Two ring magnets, one above and one below a steel thrust disc, hold a levitated shaft at its height, and this part keeps their facing sides 7 mm apart. The disc is 68 mm across and 6.2 mm thick, spins at 32,500 rpm with 0.4 mm of air above and below, and can shift up to 0.2 mm sideways; the magnets are iron cups 86 mm across, drawn together by four M4 screws on a 78 mm circle. Each magnet pulls with 300 N at most, coil leads pass outside in the 104 mm bore that surrounds the stack, and one is needed in each of 400 pumps a year.

This ring lies beside the magnets' working gaps, so its material matters more than its strength. In mild steel it would join the two iron cups and give the flux a way round the thrust disc. 304 is non-magnetic, so the flux has to cross the gaps and pull.

The height of 7 mm is the size to hold: any error goes straight into the two 0.4 mm gaps. The end faces are therefore turned.

The bore is 70 mm, 1 mm clear of the disc all round and well beyond its 0.2 mm of sideways movement. The outside matches the cups at 86 mm, which leaves the leads their room. The 4.5 mm screw holes run down the middle of the 8 mm wall, with 1.75 mm on each side.

Four M4 screws at 3 kN press it with only 12,000/1,900 = 6 MPa. Thick tube is the stock, since most of a solid bar would be bored away.

The part in CadQuery (millimetres):

```python
"""Yoke spacer."""

import cadquery as cq

YOKE_SCREWS = dict(m=4, r=39, n=4, start=45)
CLEAR = {3: 3.7, 4: 4.5, 5: 5.5, 6: 6.6, 8: 9, 10: 11}
YOKE_R = 43
YOKE_GAP = 7
DISC_R = 34
EDGE = 0.3

screws = YOKE_SCREWS

result = (
    cq.Workplane("XY")
    .circle(YOKE_R)
    .circle(DISC_R + 1)
    .extrude(YOKE_GAP)
    .edges("%CIRCLE")
    .chamfer(EDGE)
    .faces(">Z")
    .workplane(origin=(0, 0, 0))
    .polarArray(screws["r"], screws["start"], 360, screws["n"])
    .hole(CLEAR[screws["m"]])
)
```
